- Base of a wide, low electrical cabinet under a heated table. It ties the side walls together, forms the lower edge of the door opening and bolts the cabinet to the table's frame.
- Datum: middle of the lower front edge.
- Side walls stand on it, with outer faces at ±800 mm. Their flanges are 30 mm wide in front and 22 mm behind. Frame posts begin at ±804 mm.
- Two doors fill an opening 1,540 mm wide that starts 30 mm up. They close on a foam strip 10 mm wide, seated 22 mm behind the front.
- A 1.52 mm back panel ends 270 mm behind the front. Its M5 screws are 13.5 mm up, at ±150, ±450 and ±750 mm.
- M8 bolts come from below through two frame tubes, at ±481.5 mm, 80 and 210 mm back.
- Load: filled cabinet, 70 kg x 9.81 = 690 N, on these tubes, one midway and a rail under the front edge.
- Dry indoor air. 20 a year.

I fold the door frame's lower edge from the floor sheet itself, which saves a separate frame and its long welds. The sheet is 1.52 mm DC01, laser-cut, and powder coated after the cabinet is welded. No tooling is needed for 20 a year.

- **Front:** the sheet rises 30 mm, turns back 22 mm and rises another 15 mm. That last lip seats the 10 mm foam strip clear of the bend.
- **Back:** a 22 mm flange takes the panel, with six 6.4 mm holes for M5 clinch nuts. The floor is 268.5 mm deep, so the panel brings the cabinet to 270 mm.
- **Ends:** the front folds stop 30 mm short of each end, their last lip 45 mm and the back flange 22 mm. The flat ears left there close the ends of the side walls' flanges.
- **Bolts:** four 9 mm holes for M8, over the two frame tubes.

The back flange also stiffens the rear edge between the tubes and where it overhangs them.

The model, in FreeCAD:

```python
"""Cabinet floor."""

import FreeCAD as App
import Part
from FreeCAD import Vector

SIDES = (-1, 1)
SHEET = 1.52
BEND_R = SHEET
WALL_R = 2.5
RELIEF = 0.5
TUBE = 50.8
CLEAR = {3: 3.1, 4: 4.5, 5: 5.5, 6: 6.6, 8: 9, 10: 11, 20: 20.5}
CLINCH = {4: (5.4, 7.9), 5: (6.4, 8.7)}
FRAME_L = 2940
FRAME_W = 1000
END_X = (FRAME_L - TUBE) / 2
BAY = END_X / 3
CAB_W = 1600
CAB_H = 420
CAB_D = 270
BORDER = 30
CAB_FRONT = -FRAME_W / 2
REBATE = 22
REBATE_LIP = 15
BACK_FLANGE = 22
EAR_SLIT = 2
OPENING = (CAB_W - 2 * BORDER, CAB_H - 2 * BORDER)
CAB_BOLT_Y = (-420, -290)
BACK_SCREW_X, BACK_SCREW_EDGE = [300 * (k - 2.5) for k in range(6)], 13.5


def folded(points, width, radius=BEND_R, thick=SHEET):
    """Folded sheet about the middle line of its section, square bends, centred on x = 0."""
    points = [Vector(-width / 2, y, z) for y, z in points]
    r = radius + thick / 2
    across = Vector(1, 0, 0).cross((points[1] - points[0]).normalize())
    at = points[0] - across * (thick / 2)
    edges = []
    # up one side of the sheet and back down the other
    for path in (points, points[::-1]):
        runs = [(q - p).normalize() for p, q in zip(path, path[1:])]
        shifts = [Vector(1, 0, 0).cross(run) * (thick / 2) for run in runs]
        first = path[0] + shifts[0]
        edges.append(Part.LineSegment(at, first).toShape())
        at = first
        for i in range(1, len(runs)):
            p, a, b = path[i], runs[i - 1], runs[i]
            centre = p + (b - a) * r
            start = p - a * r + shifts[i - 1]
            end = p + b * r + shifts[i]
            middle = centre + (a - b).normalize() * (start - centre).Length
            edges.append(Part.LineSegment(at, start).toShape())
            edges.append(Part.Arc(start, middle, end).toShape())
            at = end
        last = path[-1] + shifts[-1]
        edges.append(Part.LineSegment(at, last).toShape())
        at = last
    return Part.Face(Part.Wire(edges)).extrude(Vector(width, 0, 0))


def wall_section(lip=True):
    """From the back flange to the door rebate, as (depth, way inward)."""
    half = SHEET / 2
    back, jamb = CAB_D - SHEET - half, BORDER - half
    rebate = [(REBATE + half, jamb), (REBATE + half, BORDER + REBATE_LIP)] if lip else [(REBATE - WALL_R - RELIEF, jamb)]
    return [(back, BACK_FLANGE), (back, half), (half, half), (half, jamb), *rebate]


holes = [(s * BAY, y - CAB_FRONT) for s in SIDES for y in CAB_BOLT_Y]
d = CLEAR[8]

depth, gap, back_opening = CAB_D - SHEET, WALL_R + SHEET + RELIEF, CAB_W - 2 * BACK_FLANGE

deck = Part.makeBox(CAB_W, depth, SHEET, Vector(-CAB_W / 2, 0, 0))
corners = [e for e in deck.Edges if e.BoundBox.ZLength > SHEET / 2]
deck = deck.makeFillet(WALL_R + SHEET, corners)
for s, flange in zip(SIDES, (OPENING[0], back_opening)):
    edge_y = depth / 2 + s * depth / 2
    notch = flange + 2 * EAR_SLIT
    deck = deck.cut(Part.makeBox(notch, 2 * gap, 3 * SHEET, Vector(-notch / 2, edge_y - gap, -SHEET)))
    for side in SIDES:
        slit_end = Vector(side * (flange + EAR_SLIT) / 2, edge_y - s * gap, -SHEET)
        deck = deck.cut(Part.makeCylinder(EAR_SLIT / 2, 3 * SHEET, slit_end))

deck = deck.multiFuse([
    folded([*wall_section()[:2], (depth / 2, SHEET / 2)], back_opening, WALL_R),
    folded(wall_section(lip=False), OPENING[0], WALL_R),
    folded(wall_section(), OPENING[0] - 2 * REBATE_LIP, WALL_R),
]).removeSplitter()

for x, y in holes:
    deck = deck.cut(Part.makeCylinder(d / 2, 3 * SHEET, Vector(x, y, -SHEET)))
for x in BACK_SCREW_X:
    deck = deck.cut(Part.makeCylinder(CLINCH[5][0] / 2, 3 * SHEET, Vector(x, depth + SHEET, BACK_SCREW_EDGE), Vector(0, -1, 0)))

result = deck
Part.show(result)
```
